- End wall of a tube furnace's base, on the side where the tube leaves.
- Datum: the tube's axis and the wall's outer face. The base is 380 wide, and its floor's underside is 332 below the axis. The lid's edge is 1 above the axis, and a 2 mm seam stays open.
- Front and rear walls have lips along the seam that reach in to 170 from the middle.
- A fibre neck, 90 in diameter, passes through on the axis. The fibre chamber begins 30 inside.
- A collar outside takes M5 screws 22 below the axis at ±60, and 57 below it in the middle. Their inner side cannot be reached later.
- Toward the rear, a 320 N gas strut has its M6 ball stud at (110, -114), the ball 18 out. The lid's M5 stop sits at (138.7, -21.2). A 6 mm plate inside backs both.
- 60 a year.

This wall closes a welded sheet box, so I make it of 1.5 mm DC01, laser-cut, folded once and coated with the base.

The upper edge is open to the lid and would be floppy as a flat sheet. A 20 mm lip folded inward stiffens it and makes the 2 mm seam a deep, narrow gap for heat to pass. It stays 10 mm off the chamber. The lip ends at 167 from the middle, 3 mm short of the lips of front and rear walls, with a relief at each end of the bend.

A half-round cut of 90.3 clears the neck by 0.15 mm.

The collar's three M5 screws would find less than two turns in the sheet, and nobody can hold a nut inside. They get clinch nuts in 6.4 holes.

Strut and stop have plain clearance holes. The strut's 320 N acts 18 mm out and bends the wall with 5.8 N·m, so the threads are in the 6 mm plate behind.

The part in build123d (millimetres):

```python
"""Furnace outer wall."""

import math
from collections import namedtuple
from build123d import *

CLEAR = {3: 3.4, 4: 4.5, 5: 5.5, 6: 6.6, 8: 9}
CLINCH_HOLE = {3: 4.2, 4: 5.4, 5: 6.4, 6: 8.7}
BED_Z = 737
BED_TUBE = (60, 30)
DECK_T = 5
DECK_Z = BED_Z + BED_TUBE[1] + DECK_T
SHAFT_H = 27
SHAFT_Z = DECK_Z + SHAFT_H
BLOCK_TOP = 23
BAR_T = 12
Carriage = namedtuple("Carriage", "body bar ends blocks yoke drag striker_y")  # each heater has its own; places are along x
FURNACE_CARRIAGE = Carriage("carriage", "Carriage bar", ends=(-388, 192), blocks=(-325, 125), yoke=172, drag=-220, striker_y=-10)
AXIS_Z = 1166
Heater = namedtuple("Heater", "name carriage x length outer window window_z zones zone wire coil turns slot coil_tube newtons fans sinks rail_x limiters fuse "
                              "ties rear_ties link_x hatch hatch_x leads drops glands switch_x cutouts stud floor_stud")
FURNACE = Heater(
    "Furnace", FURNACE_CARRIAGE, x=-98, length=590, outer=1, window=(398, 158), window_z=-228, zones=(-120, 120), zone=200,
    wire=1.7, coil=30, turns=56.5, slot=36, coil_tube=27,  # coil is the diameter of the wire's centre line
    newtons=320, fans=(-130, 130), sinks=(-130, 130), rail_x=-127.5, limiters=((260, -212), (260, -280)), fuse=(-273, -288),
    ties=(-110, -10, 60, 170), rear_ties=(-220, 245), link_x=110, hatch=(-197, 215), hatch_x=10,
    leads=(-170, 170), drops=(-45, 45), glands=(-20, 20), switch_x=230, cutouts=(-190, 190), stud=(85, -265), floor_stud=(-233, 90))
HEATER_W, SHELL_T, SEAM, LID_H, LID_CREASE, LID_TOP_W = 380, 1.5, 1, 174, 139, 300
BASE_Z = SHAFT_Z + BLOCK_TOP + BAR_T - AXIS_Z
LIP = 20
NECK_D = 90
NECK_SEAT_D = NECK_D + 0.3
COLLAR_SCREWS = ((-60, 22), (60, 22), (0, 57))
HINGE_Y = HEATER_W / 2 + 7
STAY_R = 62
STAY_PIN_ANGLE = -20
STAY_SCREW_ANGLES = (18, 64)
STRUT_TOP = (106, 84)
STRUT_FOOT = (110, -114)
Z = Vector(0, 0, 1)
CUT = Mode.SUBTRACT


def both_sides(half):
    """An outline from its half at positive or negative first coordinates."""
    return [*half, *[(-u, v) for u, v in reversed(half)]]


def outline(points):
    return Face(Wire.make_polygon([(u, v, 0) for u, v in points]))


def prism(section, start, end, plane=Plane.XY, mode=Mode.ADD, at=((0, 0),)):
    """Extrudes a section (a face, a sketch or corner points) between two heights over a plane, at each of the places."""
    face = outline(section) if isinstance(section, list) else section.face()
    feature = Solid.extrude(face, Z * (end - start))
    with Locations(*[plane.location * Pos(u, v, start) for u, v in at]):
        add(feature, mode=mode)


def slab(size, start, end, at=((0, 0),), plane=Plane.XY, r=0, mode=Mode.ADD):
    """Rectangular pads or windows, with corners of radius r."""
    with BuildSketch() as section:
        RectangleRounded(*size, r) if r else Rectangle(*size)
    prism(section.sketch, start, end, plane, mode, at)


def boss(d, start, end, at=((0, 0),), plane=Plane.XY, mode=Mode.ADD):
    with BuildSketch() as section:
        Circle(d / 2)
    prism(section.sketch, start, end, plane, mode, at)


def holes(d, start, end, at=((0, 0),), plane=Plane.XY):
    boss(d, start, end, at, plane, CUT)


def rounded_path(points, radii):
    """Lines through points, with an arc of the given radius at each corner."""
    edges, last = [], points[0]
    for a, b, c, r in zip(points, points[1:], points[2:], radii):
        u, v = (b - a).normalized(), (c - b).normalized()
        half = math.radians(u.get_angle(v)) / 2
        start, end = b - u * r * math.tan(half), b + v * r * math.tan(half)
        if (start - last).length > 1e-6:
            edges.append(Edge.make_line(last, start))
        edges.append(Edge.make_three_point_arc(start, b + (v - u).normalized() * r * (1 / math.cos(half) - 1), end))
        last = end
    return [*edges, Edge.make_line(last, points[-1])]


def folded(points, t, radii=None):
    """The section of a folded sheet. The points follow one face, the metal lies to their left; inside radii are t unless given."""
    face = [Vector(u, v) for u, v in points]
    ways = [(b - a).normalized() for a, b in zip(face, face[1:])]
    lefts = [Z.cross(way) for way in ways]
    back = [p + (m + n) * (t / (1 + m.dot(n))) for p, m, n in zip(face, [lefts[0], *lefts], [*lefts, lefts[-1]])]
    outside = [u.cross(v).Z > 0 for u, v in zip(ways, ways[1:])]
    radii = radii or [t] * len(outside)
    edges = rounded_path(face, [r + t * o for r, o in zip(radii, outside)]) + rounded_path(back, [r + t * (not o) for r, o in zip(radii, outside)])
    return Face(Wire([*edges, Edge.make_line(face[0], back[0]), Edge.make_line(face[-1], back[-1])]))


HALF_W = HEATER_W / 2
LID_SIDE = [(HALF_W, LID_CREASE), (LID_TOP_W / 2, LID_H)]


def on_stay(angle):
    """A (y, z) place on the arc of a lid's stay."""
    return HINGE_Y - STAY_R * math.cos(math.radians(angle)), STAY_R * math.sin(math.radians(angle))


def stay_screws(lid):
    return [on_stay(angle) for angle in (STAY_SCREW_ANGLES if lid else [STAY_PIN_ANGLE])]


lid = False
side = FURNACE.outer
outer = True

up, run = 1 if lid else -1, HALF_W - LIP - 3
face = Plane.YZ.offset(-SHELL_T * (side > 0))
lip = [(-side * LIP, up * SEAM), (0, up * SEAM), (0, up * 20)]
with BuildPart() as wall:
    prism(both_sides([(HALF_W, SEAM), *LID_SIDE] if lid else [(HALF_W, BASE_Z), (HALF_W, -SEAM)]), 0, SHELL_T, face)
    fillet(wall.edges().filter_by(Axis.X).filter_by_position(Axis.Z, -2 * SEAM, LID_H + 1), 2 * SHELL_T)
    slab((2 * run + 3, 11), 0, SHELL_T, plane=face, mode=CUT)  # bend reliefs
    prism(folded(lip[::up * side], SHELL_T), -run, run, Plane.XZ)
    holes(NECK_SEAT_D, -LIP, LIP, plane=Plane.YZ)
    if outer:
        holes(CLINCH_HOLE[5], 0, SHELL_T, [(y, up * z) for y, z in COLLAR_SCREWS], face)
        holes(CLEAR[5], 0, SHELL_T, stay_screws(lid), face)
        holes(CLEAR[6], 0, SHELL_T, [STRUT_TOP if lid else STRUT_FOOT], face)

result = wall.part
```
